In the waist of a palletizing arm, a motor set to one side drives the hollow input of a reducer. This wheel is the larger of the two gears between them.

- Pinion: 30 teeth, module 2, 20° pressure angle, 120 mm from the wheel's axis. The wheel must turn at a third of its speed.
- Hollow input: a 79.97 mm spigot above a flat flange 116 mm across, with six M6 threads on a 100 circle.
- Room: a round chamber 194 mm across; its roof is 23 mm above the flange. Screw heads must fit under it too.
- Duty: 28.7 N m peak at the pinion, up to 4410 rpm, many starts and reversals, in grease.
- Little play, since it shows at the tool.
- 300 a year.

Three times 30 teeth gives 90, a pitch circle of 180 mm and a tip circle of 184, so 5 mm of air stays round it. The wheel is a plain disc, 18 mm thick. With button heads of 3.3 mm on top, 1.7 mm is left under the roof.

The tooth force is 28.7 / 0.030 = 957 N. Bending is mild, but the contact pressure comes to about 500 MPa on flanks that each meet the pinion up to 1470 times a minute. Soft steel would pit in time, so I use case-hardened 16MnCr5.

The teeth are thinned by 0.1 mm at the pitch circle, enough to run without jamming. The 80 mm bore centres the wheel on the spigot and six screws clamp it, so no keyway adds play.

It is turned, drilled and hobbed soft, then hardened. Bore and seat are ground afterwards, because hardening distorts them and they decide how true the teeth run.

The part in CadQuery (millimetres):

```python
"""Centre gear."""

import math
import cadquery as cq


def polar(radius, angle):
    return radius * math.cos(math.radians(angle)), radius * math.sin(math.radians(angle))


def ring(pcd, count, start=0):
    return tuple(polar(pcd / 2, start + 360 * k / count) for k in range(count))


CLEAR = {3: 3.4, 4: 4.5, 5: 5.5, 6: 6.6, 8: 9, 10: 11, 12: 13.5, 14: 15.5}

GEAR_MODULE = 2
WHEEL_TEETH = 90
WHEEL_T = 18
BACKLASH = 0.1
WHEEL_HOLES = ring(100, 6)


def gear_outline(teeth):
    """Involute teeth of 20 degrees, the first one on +x."""
    pitch_r, pressure = GEAR_MODULE * teeth / 2, math.radians(20)
    base_r, root_r, tip_r = pitch_r * math.cos(pressure), pitch_r - 1.25 * GEAR_MODULE, pitch_r + GEAR_MODULE

    def half_angle(r):
        roll = math.acos(min(base_r / r, 1))
        return math.degrees((math.pi * GEAR_MODULE / 2 - BACKLASH) / (2 * pitch_r) + math.tan(pressure) - pressure - math.tan(roll) + roll)

    radii = (root_r, pitch_r - 0.1 * GEAR_MODULE, tip_r)
    gear = cq.Workplane("XY")
    for k in range(teeth):
        middle = 360 * k / teeth
        rise, fall = ([polar(r, middle + way * half_angle(r)) for r in radii] for way in (-1, 1))
        gear = gear.lineTo(*rise[0]) if k else gear.moveTo(*rise[0])
        gear = gear.threePointArc(rise[1], rise[2]).lineTo(*fall[2]).threePointArc(fall[1], fall[0])
    return gear.close()


WHEEL_BORE = 80
LEAD = 1

result = (
    gear_outline(WHEEL_TEETH)
    .extrude(WHEEL_T)
    .faces(">Z")
    .workplane(origin=(0, 0, WHEEL_T))
    .hole(WHEEL_BORE)
    # lead-in chamfer of the bore
    .faces("<Z")
    .edges(cq.selectors.NearestToPointSelector((0, 0, 0)))
    .chamfer(LEAD)
    .faces(">Z")
    .workplane(origin=(0, 0, WHEEL_T))
    .pushPoints(WHEEL_HOLES)
    .hole(CLEAR[6])
)
```
